- Job: closes a drone's electronics body against jets and spray, and carries the camera gimbal and a sensor mast.
- Datum: arms' centre at ground level, nose toward −y.
- Tray: outline (±83, −130), (±83, 82), (±56.5, 135.5); bearing face z 53; on it a rim 5.6 mm wide, top z 66, its outer face 1.9 mm inside the outline (at the nose, inside y −124) and 4.3 mm from each screw's axis; 3 mm sponge seal in a groove 2 mm deep along the rim's middle, pressed at z 66. M3 screws from below at (±52, −118.6), (±77.6, −118.6/33/60), (±34, 130.1).
- Arms: 51 mm tubes, axes z 34.5, from r 73, at ±50°, ±90° and ±147° from the nose.
- Gimbal: axis x 0, z 84.5; four soft grommets 9 mm above, below and beside it, one central cable grommet, all with 6 mm necks for a 3 mm wall at y −124. A 2.5 mm pin, 18.5 below the axis, reaches y −126.5 and must stop at ±45°. Load: 0.23 kg.
- Mast: M5 stud and 11 mm flange at (−45, 102), seat z 113.8, with a 5 × 1.5 mm O-ring under the flange.
- Wiring inside reaches z 117.3.
- Quantity: 100 yearly.

At 100 a year a mould this large does not pay, so the lid is laser-sintered in PA12 and sealed with epoxy paint.

The skin is 1.6 mm thick, 1.5 mm on the leaning sides, and the roof stands at z 120, just above the wiring. An inner ledge 2.2 mm thick presses the seal. Ten 8 mm bosses land on the tray as the ledge meets its rim, while the skirt stops 0.3 mm short, so bosses and rim set the squeeze. Their insert holes are blind. Skirt and bosses have 0.8 mm of lead-in, which guides the lid over the tray's rim. Where the brief puts it, the rim has only 0.3 mm of play at nose and tail, 0.6 mm in all, and two sintered shells of this length may differ by 0.8 mm: a short lid then binds by 0.2 mm. So the tray's designer is asked to move the rim and its seal groove in by 0.2 mm all round, to 2.1 mm inside the outline and 4.5 mm from each screw's axis. That gives 0.5 mm at each end, 1 mm in all, and the lid's ledge is drawn to the rim's new place.

The gimbal sits in a recess 6 mm deep. The wall behind it is thickened to 3 mm to suit the grommets. Two 4 mm lugs, 5 mm long and 55° either side of straight down, meet the pin at ±45°.

The mast's flange is sunk in the roof over an O-ring seat 1.1 mm deep, with a boss beneath for its nut.

CAD program (CadQuery, mm):

```python
"""Lid."""

import math
import cadquery as cq

LEFT_ARMS = (50, 90, 147)
ARMS = (*LEFT_ARMS, *(-a for a in reversed(LEFT_ARMS)))
AXIS_Z = 34.5
TUBE_R = 25.5
ROOT_R = 73
DOWEL_D = 2.5
NOSE_Y, KNEE_Y, TAIL_Y, HALF_W, TAIL_HALF_W = -130, 82, 135.5, 83, 56.5
SEAM_Z = 53
SHOULDER_Z = 70
TOP_Z = 120
SEAM_GAP = 0.3
SIDE_LEAN, TAIL_LEAN, ROOF_FALL, ROOF_BLEND = 20.5, 13, 11.5, 100
WALL = 1.6
LEAD_IN = 0.8
LEAD_IN_L = 2.5
RECESS_D, RECESS_LOW, RECESS_HIGH = 6, (70.5, 49), (54, 108.5)  # depth; half width and height of its two ends
TUNNEL_R = TUBE_R + 1
SEAL_Z = 66
RIM_HALF = 2.8
RIM_PLAY = 0.5  # between the tray's rim and the lid's skirt and bosses: the two sintered shells may differ by 0.8 from nose to tail
LEDGE_T = 2.2
BOSS_D = 8
BOSS_INSET = 5.4
INSERT_D = 4
INSERT_HOLE_L = 7.5
LID_SCREWS = [(s * x, y) for s in (1, -1) for x, y in (
    (52, NOSE_Y + RECESS_D + BOSS_INSET), (HALF_W - BOSS_INSET, NOSE_Y + RECESS_D + BOSS_INSET),
    (HALF_W - BOSS_INSET, 33), (HALF_W - BOSS_INSET, 60), (34, TAIL_Y - BOSS_INSET))]  # from below
O_RING_SEAT = (2, 1.1)
MAST_AT, MAST_SEAT_Z, MAST_BOSS_Z = (-45, 102), 113.8, 110.3
FOOT_THREAD = 5
FOOT_FLANGE = (11, 1.2)  # sunk in the roof, over the O-ring
GIMBAL_Z = 84.5
GM_HOLE_R = 9
DAMPER_HOLE = 6
NOSE_PAD_T = 3
NOSE_PAD_W = 40
ROLL_RANGE = (-45, 45)
STOP_R = 18.5
ROLL_LUG = (4, 5)


def tan(degrees):
    return math.tan(math.radians(degrees))


def polar(r, angle, side=0):
    """The point r along the line at that angle from the nose, and side to its left."""
    s, c = math.sin(math.radians(angle)), math.cos(math.radians(angle))
    return r * s + side * c, -r * c + side * s


def level(z):
    return cq.Workplane("XY", origin=(0, 0, z))


def across(angle, r, z=AXIS_Z):
    """The plane across an arm at r, looking outward, with its y up."""
    return cq.Plane(origin=(*polar(r, angle), z), xDir=(*polar(0, angle, 1), 0), normal=(*polar(1, angle), 0))


DIAMOND = [polar(GM_HOLE_R, a) for a in (0, 90, 180, 270)]
ROLL_LUGS = [polar(STOP_R, end + math.copysign(2 * math.degrees(math.asin((DOWEL_D + ROLL_LUG[0]) / 4 / STOP_R)), end)) for end in ROLL_RANGE]


def pod_outline(inset=0, z=SHOULDER_Z, nose=NOSE_Y):
    """The pod's six corners at height z."""
    rise, cut = z - SHOULDER_Z, (HALF_W - TAIL_HALF_W) / (TAIL_Y - KNEE_Y)
    half, tail = HALF_W - inset - rise * tan(SIDE_LEAN), TAIL_Y - inset - rise * tan(TAIL_LEAN)
    knee = KNEE_Y - inset * math.tan(math.atan(cut) / 2)
    left = [(half, nose + inset), (half, knee), (half - (tail - knee) * cut, tail)]
    return left + [(-x, y) for x, y in reversed(left)]


def seal_face(grow=0):
    """What the lid seal encloses: it follows the wall and passes inside each screw."""
    side = pod_outline(WALL + RIM_PLAY + RIM_HALF - grow, nose=NOSE_Y + RECESS_D)[:3]
    screws = level(SEAL_Z).pushPoints(LID_SCREWS).circle(BOSS_D / 2 + RIM_PLAY + RIM_HALF - grow).extrude(LEDGE_T)
    return (
        level(SEAL_Z)
        .polyline([(0, side[0][1]), *side, (0, side[-1][1])])
        .close()
        .extrude(LEDGE_T)
        .cut(screws)
        .edges("|Z and (not <X)")
        .fillet(RIM_HALF + 1.5 + grow)
        .mirror("YZ", union=True)
    )


def nose_recess(grow=0):
    (x0, z0), (x1, z1) = RECESS_LOW, RECESS_HIGH
    return (
        cq.Workplane("XZ", origin=(0, NOSE_Y, 0))
        .polyline([(x0 + grow, z0), (x1 + grow, z1 + grow), (-x1 - grow, z1 + grow), (-x0 - grow, z0)])
        .close()
        .extrude(-RECESS_D - grow)
    )


def hood(inset):
    """The lid's faceted body: an upright band, leaning sides and tail, and a roof that falls behind the knee."""
    top, knee = TOP_Z - inset, pod_outline(inset)[1][1]
    body = (
        level(SHOULDER_Z)
        .polyline(pod_outline(inset, SHOULDER_Z))
        .close()
        .workplane(offset=top + 1 - SHOULDER_Z)
        .polyline(pod_outline(inset, top + 1))
        .close()
        .loft(ruled=True)
    )
    band = level(SEAM_Z + SEAM_GAP).polyline(pod_outline(inset)).close().extrude(SHOULDER_Z - SEAM_Z - SEAM_GAP)
    side = (
        cq.Workplane("YZ")
        .polyline([(2 * NOSE_Y, 0), (2 * TAIL_Y, 0), (2 * TAIL_Y, top - (2 * TAIL_Y - knee) * tan(ROOF_FALL)), (knee, top), (2 * NOSE_Y, top)])
        .close()
        .extrude(2 * HALF_W, both=True)
        .edges(cq.selectors.NearestToPointSelector((0, knee, top)))
        .fillet(ROOF_BLEND - inset)
    )
    return body.union(band).intersect(side)


skin = hood(0)

# the ledge that presses the seal
ledge = level(SEAL_Z).polyline(pod_outline()).close().extrude(LEDGE_T).cut(seal_face(-RIM_HALF))
# pad behind the roll motor
pad = cq.Workplane("XY", origin=(0, NOSE_Y + RECESS_D, SEAL_Z)).box(
    NOSE_PAD_W, NOSE_PAD_T, RECESS_HIGH[1] + WALL - SEAL_Z, centered=(True, False, False))
mast_boss = level(MAST_BOSS_Z).pushPoints([MAST_AT]).circle(FOOT_FLANGE[0] / 2 + 2).extrude(TOP_Z - MAST_BOSS_Z)
room = hood(WALL).cut(nose_recess(WALL)).cut(ledge).cut(pad).cut(mast_boss)

lead_in = (
    level(SEAM_Z + SEAM_GAP)
    .polyline(pod_outline(WALL - LEAD_IN, nose=NOSE_Y + RECESS_D))
    .close()
    .workplane(offset=LEAD_IN_L)
    .polyline(pod_outline(WALL, nose=NOSE_Y + RECESS_D))
    .close()
    .loft(ruled=True)
)
lid = skin.cut(room).cut(nose_recess()).cut(lead_in)

boss = (
    cq.Workplane("XZ")
    .polyline([
        (0, SEAM_Z), (BOSS_D / 2 - LEAD_IN, SEAM_Z), (BOSS_D / 2, SEAM_Z + LEAD_IN_L),
        (BOSS_D / 2, SEAL_Z), (0, SEAL_Z)])
    .close()
    .revolve(360, (0, 0), (0, 1))
    .val()
)
lid = lid.union(cq.Workplane("XY").pushPoints(LID_SCREWS).eachpoint(lambda at: boss.moved(at)))
lid = lid.cut(level(SEAM_Z).pushPoints(LID_SCREWS).circle(INSERT_D / 2).extrude(INSERT_HOLE_L))

for a in ARMS:
    lid = lid.cut(cq.Workplane(across(a, ROOT_R)).circle(TUNNEL_R).extrude(TAIL_Y))

nose = cq.Plane(origin=(0, NOSE_Y + RECESS_D, GIMBAL_Z), xDir=(1, 0, 0), normal=(0, -1, 0))
lid = lid.union(cq.Workplane(nose).pushPoints(ROLL_LUGS).circle(ROLL_LUG[0] / 2).extrude(ROLL_LUG[1]))
# four dampers and the cable grommet
lid = lid.cut(cq.Workplane(nose).pushPoints([(0, 0), *DIAMOND]).circle(DAMPER_HOLE / 2).extrude(-NOSE_PAD_T))

mast = level(MAST_SEAT_Z).pushPoints([MAST_AT])
lid = (
    lid
    .cut(mast.circle(FOOT_FLANGE[0] / 2 + 0.3).extrude(TOP_Z - MAST_SEAT_Z))
    .cut(mast.circle(FOOT_THREAD / 2 + O_RING_SEAT[0]).extrude(-O_RING_SEAT[1], combine=False))
    .cut(mast.circle(FOOT_THREAD / 2 + 0.1).extrude(MAST_BOSS_Z - MAST_SEAT_Z, combine=False))
)

result = lid
```
